The worm shaft of a hand-cranked rotary table pushes endwise with up to 222 N, either way, and needs a bearing face at each end of the steel sleeve it turns in. One washer runs between the sleeve and the shaft's 22 mm shoulder, the other between the sleeve and a 28 mm collar that is set along a thread to leave 0.02 mm of float; both sit on the 14.96 mm journal. Round the second one, in the same gap, lies a wave spring of 23 mm bore, 3.42 mm high when free and about 20 N/mm stiff, which should press with 25 to 30 N to keep the handwheel from drifting; grease and oil reach both places, and 1,200 are needed a year.

Steel would be rubbing on steel at both ends of the sleeve, so a bronze washer goes between. CuSn12 runs well on steel with little oil.

The outside is 22 mm, the full width of the shaft's shoulder, and stays inside the wave spring's 23 mm bore. With the edges broken, about 163 mm² carries the thrust and the spring's 28 N: 250 N / 163 mm² = 1.5 MPa, which is light for bronze.

The thickness also sets the spring. At 2 mm, plus 0.02 mm of float, the spring is squeezed by 1.4 mm and presses with 28 N. A 3 mm washer would leave only 0.4 mm, or 8 N, and the handwheel could drift.

The 15.1 mm bore turns freely on the journal. Both ends take the same washer, turned from bar; a die would not pay for 1,200 a year.

The part in FreeCAD (millimetres):

```python
"""Thrust washer."""

import FreeCAD as App
import Part
from FreeCAD import Vector

EDGE = 0.5  # broken edges
JOURNAL_D = 15
WASHER_D = 22
WASHER_T = 2


def circles(shape, radius):
    """Circular edges of the given radius."""
    return [e for e in shape.Edges if isinstance(e.Curve, Part.Circle) and abs(e.Curve.Radius - radius) < 1e-6]


bore = JOURNAL_D + 0.1

body = Part.makeCylinder(WASHER_D / 2, WASHER_T)
body = body.cut(Part.makeCylinder(bore / 2, WASHER_T + 2, Vector(0, 0, -1)))
body = body.makeChamfer(0.2, circles(body, WASHER_D / 2))
body = body.makeChamfer(EDGE, circles(body, bore / 2))

result = body
Part.show(result)
```
